This housing carries one wheel's drive in a toy robot. Datum: the axle's line (x, y) and the robot's mid-plane (z, outward). Pins of 1.5 mm start at (10, 0, 16.7), (10, 10, 15) and (1.3, 15, 13.2) and carry gears 15.7 mm across, the lowest at z = 15.3. The motor, 20 mm across with flats 15 mm apart in x, has its front at (-8.7, 15, 13.1), with a 6 mm boss. Another motor points the other way and ends at (8.7, 15, 11.9), with a 10 mm boss 2 mm long. The 3 mm axle ends at z = 8.1 and is pushed inward once with up to 900 N. A cover closes the gears in at z = 22.8. A second such housing, turned half round about y, meets this one at z = 0. Below the axle there is 24 mm to the toy's shell around it, but screw tubes and a switch's tags come up to 10.9 mm under it. Greased, indoors; 200,000 a year.

All gear centres must sit in one piece, so pins, axle and motor share one floor, 1.4 mm thick, with gears on one side and motors on the other. Moulded ABS is stiff and shrinks evenly enough for this.

The two housings are one pattern. Each has a dowel and a socket at x = ±13, and a screw well and a screw boss at x = ±16.5, which find their partners when one is turned round.

The push on the axle sets the middle. An ABS floor under its end would fail, even 3.6 mm thick: 900 N over π x 3 x 3.6 mm is 27 MPa in shear, and ABS yields at about 25 MPa. The axle's end, 2.4 mm across inside its 0.3 mm chamfer, would also bear on it with 900 N over 4.5 mm², or 199 MPa, about three times what ABS stands in compression, and sink in. Steel bears that easily, so the bore runs through to z = 0, and a steel pin of 3 x 16 mm lies between the two axles, whose ends are 16.2 mm apart. With both axles pushed at once, the force passes from one to the other and spares the ABS; the 6 mm bosses round the pin only butt. The pin's length is held to ±0.1 mm, which leaves the axles 0.1 to 0.3 mm of play; a stock dowel pin may be 0.5 mm too long and jam them.

The assembly's designer is asked for this pin, which goes in before the second axle, and for both wheels to be pressed on at once. One pushed alone would drive the other axle against its cover.

The axle's bore is 3.1 mm at its inner end and nearly 11 mm long. From there the pin's bore widens from 3.2 mm to 3.4 mm at z = 0, so the pin lies free even if the two cores, or the two housings, are slightly out of line. Pin holes are 1.52 mm. Ribs 7 mm deep hold the motor's flats. The gear bay clears the teeth by about 0.7 mm, and the main wall roots have 0.7 mm radii.

CAD program (FreeCAD, mm):

```python
"""Gear case."""

import math
import FreeCAD as App
import Part
from FreeCAD import Vector

RIB_DRAFT = 0.6
PLAY = 0.1
WALL_ROUND = 0.5
PILOT_D, CLEAR_D, BOSS_D, WELL_D, TUBE_D, TUBE_FLOOR = 1.8, 2.5, 4.6, 4.6, 7, 1.8
PILOT_DEPTH = 9
MODULE = 0.5
PINION_TEETH = 10
WHEEL_TEETH = 30
TRAIN_ANGLES = (0, 90, 150, 180)  # from the axle to third, second and first gear, and to the motor
GEAR_STEP = 2.1
END_PLAY = 0.1
CASE_WALL = 1.4
CASE_FLOOR = 13.6
CASE_TOP = 22.8
BAY_R = 8.5
CASE_HEIGHT = 31
FIRST_LAYER, PIN_FEET, PIN_HOLE, AXLE_BORE = 15.3, (16.7, 15, 13.2), 1.52, 3.1
COVER_SCREWS, CASE_SCREW, CASE_DOWEL = [((-14, 2), (-11, 2.8)), ((14.5, 22), (13.2, 19.7))], (16.5, 27), (13, -4.5)
COVER_DOWELS, DOWEL = [((4, 28), (3.5, 25.5)), ((-9, -6.5), (-7.5, -5.4))], (2, 2.5)  # like the screws: its place, and the root of its ear
AXLE_FROM = 8.1
MOTOR_FLATS = 15
MOTOR_LENGTH = 25
MOTOR_FRONT = 13.1
MOTOR_BOSSES = (1.6, 2)


def slope(angle):
    return math.tan(math.radians(angle))


def polar(radius, angle, about=(0, 0)):
    return about[0] + radius * math.cos(math.radians(angle)), about[1] + radius * math.sin(math.radians(angle))


def train():
    """Centres of axle, third, second and first gear, and motor."""
    centres = [(0, 0)]
    for angle in TRAIN_ANGLES:
        centres.append(polar(MODULE * (WHEEL_TEETH + PINION_TEETH) / 2, angle, centres[-1]))
    return centres


CENTRES = train()
GEAR_AT, MOTOR_AT = CENTRES[1:4], CENTRES[4]
LAYERS = [FIRST_LAYER + k * GEAR_STEP for k in (3, 2, 1, 0, 0)]


def peg(at, diameter, tip, root, draft=RIB_DRAFT):
    """A round peg, boss or core pin along z, which has that diameter at its tip and is wider at its root."""
    base, direction = Vector(*at, tip), Vector(0, 0, root - tip)
    length, radius = abs(root - tip), diameter / 2
    if draft:
        return Part.makeCone(radius, radius + length * slope(draft), length, base, direction)
    return Part.makeCylinder(radius, length, base, direction)


def pilot(at, floor, mouth):
    """The cored hole for a tapping screw, along z; it has the pilot size half way down the screw."""
    depth = abs(mouth - floor)
    return peg(at, PILOT_D - (2 * depth - min(depth, PILOT_DEPTH)) * slope(RIB_DRAFT), floor, mouth)


def lead_in(diameter, mouth, height=0.3):
    """The chamfer at the upper mouth of a bore."""
    return Part.makeCone(diameter / 2 + height, diameter / 2 - 0.1, height + 0.1, Vector(0, 0, mouth), Vector(0, 0, -1))


def roots(part, z):
    """The sharp edges at which walls, ribs and bosses meet the floor at z."""
    return [e for e in part.Edges if abs(e.BoundBox.ZMin - z) < 0.01 and abs(e.BoundBox.ZMax - z) < 0.01]


def rib(at, width, length, start, end, draft=RIB_DRAFT):
    """A rib up along z, width by length at its start and wider toward its end."""
    x, y, grow = width / 2, length / 2, (end - start) * slope(draft)
    wedge = Part.makeWedge(-x, start, -y, -y - grow, -x - grow, x, end, y, y + grow, x + grow)
    return wedge.rotated(Vector(0, 0, 0), Vector(1, 0, 0), 90).translated(Vector(*at, 0))


def ear(at, root, width, z):
    """A slot from the place of a screw or dowel to the root of its ear."""
    a, b = Vector(*at, z), Vector(*root, z)
    angle = math.atan2(b.y - a.y, b.x - a.x)
    along = Vector(math.cos(angle), math.sin(angle), 0) * (width / 2)
    side = Vector(-along.y, along.x, 0)
    return Part.Face(Part.Wire([
        Part.LineSegment(a - side, b - side).toShape(),
        Part.Arc(b - side, b + along, b + side).toShape(),
        Part.LineSegment(b + side, a + side).toShape(),
        Part.Arc(a + side, a - along, a - side).toShape(),
    ]))


def drafted(outline, offset, height, draft):
    """A solid up from the offset outline, which grows by the draft toward its top."""
    lower = outline.makeOffset2D(offset)
    upper = outline.makeOffset2D(offset + height * slope(draft)).translated(Vector(0, 0, height))
    return Part.makeLoft([lower, upper], True, True)


floor, rear = CASE_FLOOR + CASE_WALL, (-MOTOR_AT[0], MOTOR_AT[1])
well, boss = ((way * CASE_SCREW[0], CASE_SCREW[1]) for way in (-1, 1))
dowel, socket = ((way * CASE_DOWEL[0], CASE_DOWEL[1]) for way in (-1, 1))
edge, blend = BAY_R + CASE_WALL + 0.4, 0.9

part = Part.makeCylinder(2 * CASE_HEIGHT, CASE_WALL, Vector(0, 0, CASE_FLOOR))

# the bay's wall with its ears, blended into it
corners = [Vector(*at, floor) for at in CENTRES[:4] + [(MOTOR_AT[0] + 4, MOTOR_AT[1])]]
gears = Part.makePolygon(corners + corners[:1])
down = Vector(0, 0, -1)
slab = Part.Face(gears.makeOffset2D(BAY_R + CASE_WALL + 0.1 + blend)).extrude(down)
slab = slab.fuse([ear(at, root, BOSS_D + 0.2 + 2 * blend, floor).extrude(down) for at, root in COVER_SCREWS + COVER_DOWELS]).removeSplitter()
outline = [f for f in slab.Faces if abs(f.CenterOfMass.z - floor) < 0.01][0].OuterWire
part = part.fuse(drafted(outline, -blend, CASE_TOP - floor, -RIB_DRAFT)).removeSplitter()
part = part.cut(drafted(gears, BAY_R, CASE_TOP - floor, RIB_DRAFT))

part = part.fuse([
    peg((0, 0), 6, LAYERS[1] - 0.6, floor),
    peg((0, 0), 6, 0, CASE_FLOOR),  # the two cases butt here, round the steel pin between the axles
    peg(well, TUBE_D, 0, CASE_FLOOR),
    peg(boss, BOSS_D, 0, CASE_FLOOR),
    peg(dowel, 3.2, 0, CASE_FLOOR),
    peg(socket, 4.4, 0, CASE_FLOOR),
    peg(dowel, 2, -2.5, 0),
]).removeSplitter()
walls = [root for z in (floor, CASE_FLOOR) for root in roots(part, z) if root.Length < 2 * CASE_HEIGHT]
part = part.makeFillet(CASE_WALL * WALL_ROUND, walls)

# the outline of the floor
half = GEAR_AT[0][0] + edge
plate = Part.makeBox(2 * half, CASE_HEIGHT + edge, 2 * (CASE_TOP + 1), Vector(-half, -edge, -CASE_TOP - 1))
for y, radius in ((-edge, edge - 0.5), (CASE_HEIGHT, 3.8)):
    plate = plate.makeFillet(radius, [
        e for e in plate.Edges
        if abs(e.CenterOfMass.z) < 0.01 and abs(e.CenterOfMass.y - y) < 0.01 and abs(abs(e.CenterOfMass.x) - half) < 0.01
    ])
part = part.common(plate).removeSplitter()

part = part.fuse([peg(at, 3.7, layer - END_PLAY, floor) for at, layer in zip(GEAR_AT, LAYERS[1:])])
part = part.fuse([
    peg(rear, 12.6, MOTOR_LENGTH - MOTOR_FRONT + PLAY, CASE_FLOOR),
    peg(GEAR_AT[2], 3.6, PIN_FEET[2] - 1, CASE_FLOOR),
])
part = part.fuse(peg(MOTOR_AT, 10, MOTOR_FRONT + PLAY, CASE_FLOOR))  # holds the motor's front boss under the floor
for way in (-1, 1):  # ribs on the motor's flats
    middle = MOTOR_AT[0] + way * (MOTOR_FLATS / 2 + 0.66)
    part = part.fuse(rib((middle, MOTOR_AT[1]), 1.08, 10, CASE_FLOOR - 7, CASE_FLOOR))
part = part.removeSplitter()

part = part.cut([
    peg(rear, 10.2, MOTOR_LENGTH + MOTOR_BOSSES[1] - MOTOR_FRONT + 2 * PLAY, 10, 0),
    peg(MOTOR_AT, 6.05, floor, MOTOR_FRONT, 0),
    peg(socket, 1.9, CASE_FLOOR - 1, 0),
])
part = part.cut(peg((0, 0), AXLE_BORE + PLAY, AXLE_FROM - END_PLAY, 0))  # for the steel pin, 3 x 16, that takes the force from axle to axle when the wheels are pressed on
part = part.cut([peg(well, WELL_D, TUBE_FLOOR, floor), peg(well, CLEAR_D, 0, TUBE_FLOOR, 0), pilot(boss, CASE_FLOOR - 1, 0)])
part = part.cut([peg(at, PIN_HOLE, foot - END_PLAY, CASE_TOP, 0) for at, foot in zip(GEAR_AT, PIN_FEET)])
part = part.cut([peg(at, DOWEL[0], floor + 0.5, CASE_TOP) for at, _ in COVER_DOWELS])
part = part.cut([pilot(at, floor + 0.5, CASE_TOP) for at, _ in COVER_SCREWS])
part = part.cut([peg((0, 0), AXLE_BORE, AXLE_FROM - END_PLAY, CASE_TOP), lead_in(AXLE_BORE + 0.2, LAYERS[1] - 0.6)])

result = part.removeSplitter()
Part.show(result)
```
